Right arm for a small toy rider who leans forward over a handlebar. Datum: the shoulder's centre; x forward, y up, z outward along the handlebar.

The torso offers a flat at z -0.8, with a 2.1 hole through its 1.1 wall at the origin, 12 degrees off square to the flat: it leans forward as it comes outward. The handlebar is a round bar, 2.8 in diameter, parallel to z through (17.2, -5.2), and ends at z 4.4. The arm goes on from outside, along z, so shoulder and hand must engage in the same movement. It is glued at the shoulder.

Children will pull the rider about, and he gets wet. He must look like bright metal. The mould opens in one straight line without side actions. 50,000 a year.

Everything engages along z, so I mould the arm along z too: peg, flat and hand bore all leave a straight-opening mould. ABS takes chrome plating well; the glue faces stay bare, since cement needs the plastic.

The shoulder is a dome of radius 3.1, cut flat at z -0.8 to lie on the torso. From it a peg 1.8 across and 2.2 long goes through the wall, with about 0.25 to spare in the hole up and down for small errors between shoulder and bar, but only 0.15 fore and aft, since the hole leans.

The elbow is at (7.5, -5.6), so the forearm runs almost level to the bar. The glove is a ball of radius 2.8 with a 2.9 bore. That leaves a wall of 1.35 round the bar, and 0.1 of clearance for a film of cement. The bar by itself holds the hand and relieves the glued shoulder only when someone pulls across it. Pulled outward along z, the hand would slide off: 10 N there, 18 from the shoulder's centre, already puts about 8.5 MPa on the edge of a glued face 6 across. So I cement the hand to the bar as well, which is bare ABS, and mask its bore from the plating like the other glue faces. The bore is 4.8 long and gives about 42 mm2 of cement round the bar, on which the same 10 N is only 0.24 MPa in shear.

The model, in build123d:

```python
"""Rider right arm."""

import math
from functools import cache
from build123d import *

DRAFT = 0.7
BAR_D = 2.8
BAR_AT = (0, 19, 66)
BAR_SWEEP = 12
SHOULDER, ELBOW_DROP, ELBOW_AHEAD = (7.6, -0.2, 71.2), 5.6, 7.5
SHOULDER_R, ELBOW_R, GLOVE_R = 3.1, 2.2, 2.8
LIMB_BACK, LIMB_PEG = 0.8, (1.8, 2.2)  # a limb's flat, behind its middle; its peg


def rise(length, degrees):
    return length * math.tan(math.radians(degrees))


def outline(points, corner=0.0, plane=Plane.XY, inset=0.0):
    """A polygon on a plane, drawn in by inset, with round corners."""
    turn = sum(a[0] * b[1] - a[1] * b[0] for a, b in zip(points, [*points[1:], points[0]]))
    with BuildSketch(plane) as sketch:
        Polygon(*(points if turn > 0 else points[::-1]), align=None)
        if inset:
            offset(amount=-inset, kind=Kind.INTERSECTION)
        if corner:
            fillet(sketch.vertices(), corner)
    return sketch.sketch


def turned(points, at=(0, 0, 0)):
    """A profile of (radius, height) revolved about the upright through a point."""
    with BuildPart() as part:
        revolve(outline(points, plane=Plane.XZ), Axis.Z)
    return part.part.moved(Location(at))


def post(at, d, z0, z1, angle=DRAFT):
    """A boss, pin or hole of diameter d at z0, which narrows toward z1."""
    return turned([(0, z0), (d / 2, z0), (d / 2 - rise(abs(z1 - z0), angle), z1), (0, z1)], (at[0], at[1], 0))


BAR_WAY = Vector(math.cos(math.radians(BAR_SWEEP)), -math.sin(math.radians(BAR_SWEEP)), 0)
ARM_PLANE = Plane(origin=SHOULDER, x_dir=Vector(0, 0, 1).cross(BAR_WAY), z_dir=BAR_WAY)


def bone(start, end, radii, capped=False):
    """A limb between two joints in the XY plane, through radii at even steps; capped, it starts with a dome."""
    start, way = Vector(start), Vector(end) - Vector(start)
    step = way.length / (len(radii) - 1)
    with BuildPart() as part:
        with BuildSketch(Plane.XZ):
            with BuildLine():
                side = Spline(*[(radius, k * step) for k, radius in enumerate(radii)], tangents=[(0, 1), (radii[-1] - radii[-2], step)])
                Polyline(side @ 1, (0, way.length), (0, -radii[0] * capped))
                RadiusArc(side @ 0, (0, -radii[0]), radii[0]) if capped else Line((0, 0), side @ 0)
            make_face()
        revolve(axis=Axis.Z)
    return part.part.moved(Plane(origin=start, x_dir=(0, 0, 1), z_dir=way).location)


def limb_peg():
    return post((0, 0), LIMB_PEG[0], -LIMB_BACK, -LIMB_BACK - LIMB_PEG[1], 3)


@cache
def make_right_arm():
    """Drawn flat, the shoulder at the origin; the glove slides onto the handlebar."""
    elbow = Vector(ELBOW_AHEAD, -ELBOW_DROP)
    bar = ARM_PLANE.to_local_coords(Vector(BAR_AT))
    glove = Vector(bar.X, bar.Y)
    with BuildPart() as arm:
        add(bone((0, 0), elbow, (SHOULDER_R, SHOULDER_R - 0.55, ELBOW_R + 0.05, ELBOW_R - 0.2), capped=True))
        with Locations(elbow):
            Sphere(ELBOW_R)
        add(post((0, 0), 2 * SHOULDER_R + 4, -LIMB_BACK, -5, -30), mode=Mode.SUBTRACT)
        add(bone(elbow, glove, (ELBOW_R - 0.3, ELBOW_R - 0.15, ELBOW_R - 0.55, ELBOW_R - 0.1, ELBOW_R - 0.5)))
        with Locations(glove):
            Sphere(GLOVE_R)
            Cylinder(BAR_D / 2 + 0.05, 4 * GLOVE_R, mode=Mode.SUBTRACT)  # masked from the plating, and cemented to the bar
        add(limb_peg())
    return arm.part


result = make_right_arm()
```
